Under the roof of a toy's head, one part must back two light lenses, hold a 3 mm LED under each, lock the soft ears and keep a circuit board from rising. Take the plane where the roof's screw bosses end as height 0, and the mid-plane of the ears' tongue as depth 0. The lenses' flanges, 17.4 x 12.4 mm, rest at height 0, centred 9 mm to either side and 14 mm back; a child's weight puts 68 N on each. Bosses for 2.2 mm screws stand 21 mm to either side and 9.5 mm back. The tongue is 4 mm thick and has two slots, 6.4 mm wide, 6.5 mm to either side, from 0.3 mm above to 2 mm below height 0; the ears are pulled up with 90 N. The tongue's socket in the roof also ends at height 0, and measures 4.4 mm inside and 7 mm outside from front to back. The board's top edge is 20.4 mm down and 8.2 to 9.8 mm back, and other parts begin 11 mm down, more than 13 mm back. Yearly need: 100,000.

One tray does all four jobs, which saves separate clips and screws. It is injection moulded in ABS, with a flat 2 mm floor under the lenses and a 1.6 mm rim that makes it 9.5 mm deep.

The rim is there for the child's weight. Each 68 N acts 12 mm inside a screw, which gives 816 N mm. The front and back rims alone resist it with 2 x 1.6 x 9.5² / 6 = 48 mm³, so about 17 MPa.

Two tabs, 6 mm wide and as thick as the floor, slide forward through the tongue's slots. They reach past the tongue, so the edges of its socket in the roof support them on both sides when the ears are pulled. Their corners are chamfered to find the slots.

The LEDs sit in 3.1 mm holes on the lenses' centres and are glued there, as the holes leave them 0.1 mm of play. A slim leg 18.1 mm long ends 0.3 mm above the board's edge, so it stops the board from rising without pressing on it.

CAD program (FreeCAD, mm):

```python
"""LED holder. A tray that bears a child's weight on the lenses, carries the LEDs, locks the ears by two tabs and keeps the board down by a leg.

The brief's height 0 is z = 86 here, and its depth 0 is y = 1; +y runs back.
"""

import math
import FreeCAD as App
import Part
from FreeCAD import Vector

DRAFT = 0.6
WALL = 1.6
SMALL_CLEAR = 2.5
HOLDER_Z, HOLDER_T, HOLDER_RIM = 86, 2, 7.5  # top, floor and stiffening rim of the LED holder
HOLDER_SCREW = (21, 10.5)
PLUNGER_TIP = -0.8
EAR_Y = 1
TONGUE_X = 13
TONGUE_T = 4
LOCK_X, LOCK_WIDE, LOCK_SLIDE = 6.5, 6, 5.6  # the holder's two tabs through the ears' tongue
LENS_X = 9
LENS_Y = 15
LENS_WIDE = 10
TIE_Y = 18.5
TIE_D = 8.4
BOARD_FOOT = 29.6
BOARD_HIGH = 36
SWITCH_HIGH = 7
STEM_OUT = 3
BOARD_FACE = PLUNGER_TIP + STEM_OUT + SWITCH_HIGH
BOARD_TOP = BOARD_FOOT + BOARD_HIGH
Z = Vector(0, 0, 1)


def tan(degrees):
    return math.tan(math.radians(degrees))


def oblong(z, u0, u1, v0, v1):
    return Part.makePolygon([Vector(u0, v0, z), Vector(u1, v0, z), Vector(u1, v1, z), Vector(u0, v1, z), Vector(u0, v0, z)])


def rounded(points, radius, inset=0):
    """A counterclockwise outline with round corners, then moved in by inset."""
    arcs = []
    for i, corner in enumerate(points):
        u = (corner - points[i - 1]).normalize()
        v = (points[(i + 1) % len(points)] - corner).normalize()
        turn = math.copysign(1, u.cross(v).z)
        nu, nv = Z.cross(u), Z.cross(v)
        centre = corner + (nu + nv) * (turn * radius / (1 + u.dot(v)))
        reach = turn * radius - inset
        arcs.append([centre - n * reach for n in (nu, (nu + nv).normalize(), nv)])
    edges = []
    for i, arc in enumerate(arcs):
        edges.append(Part.Arc(*arc).toShape())
        edges.append(Part.LineSegment(arc[2], arcs[(i + 1) % len(arcs)][0]).toShape())
    return Part.Wire(edges)


def holder_outline(z, inset=0):
    front, back, ear = EAR_Y + TONGUE_T / 2 + 0.2, LENS_Y + LENS_WIDE / 2 - 0.5, HOLDER_SCREW[0] + 4
    half = [(TONGUE_X, front), (TONGUE_X + 3, HOLDER_SCREW[1] - 4), (ear, HOLDER_SCREW[1] - 4), (ear, HOLDER_SCREW[1] + 4), (LENS_X + 8, back)]
    points = [Vector(x, y, z) for x, y in half] + [Vector(-x, y, z) for x, y in reversed(half)]
    return rounded(points, 2.5, inset)


front = EAR_Y + TONGUE_T / 2 + 0.2
floor_z = HOLDER_Z - HOLDER_T
rim_z = floor_z - HOLDER_RIM

tray = Part.makeLoft([holder_outline(HOLDER_Z), holder_outline(rim_z, (HOLDER_T + HOLDER_RIM) * tan(DRAFT))], True, True)
hollow = Part.makeLoft([holder_outline(floor_z, WALL), holder_outline(rim_z, WALL - HOLDER_RIM * tan(DRAFT))], True, True)
holder = tray.cut(hollow)

added = []
holes = []
for side in (1, -1):
    x0, x1 = side * LOCK_X - LOCK_WIDE / 2, side * LOCK_X + LOCK_WIDE / 2
    y1 = front + 1
    y0 = y1 - LOCK_SLIDE - 0.9
    tab = [(x0 + 0.7, y0), (x1 - 0.7, y0), (x1, y0 + 0.7), (x1, y1), (x0, y1), (x0, y0 + 0.7), (x0 + 0.7, y0)]
    tab = Part.Face(Part.makePolygon([Vector(x, y, floor_z) for x, y in tab]))
    added.append(tab.extrude(Z * HOLDER_T))
    holes.append(Part.makeCylinder(SMALL_CLEAR / 2, HOLDER_T, Vector(side * HOLDER_SCREW[0], HOLDER_SCREW[1], floor_z)))
    holes.append(Part.makeCylinder(3.1 / 2, HOLDER_T, Vector(side * LENS_X, LENS_Y, floor_z)))  # 3 mm LED

leg_z = BOARD_TOP + 0.3
leg_y0, leg_y1 = BOARD_FACE + 0.1, TIE_Y - TIE_D / 2 - 0.3
lean = (floor_z - leg_z) * tan(DRAFT)
added.append(Part.makeLoft([
    oblong(floor_z, -0.9, 0.9, leg_y0, leg_y1),
    oblong(leg_z, -0.9 + lean, 0.9 - lean, leg_y0 + lean, leg_y1 - lean),
], True, True))

result = holder.multiFuse(added).cut(holes).removeSplitter()
Part.show(result)
```
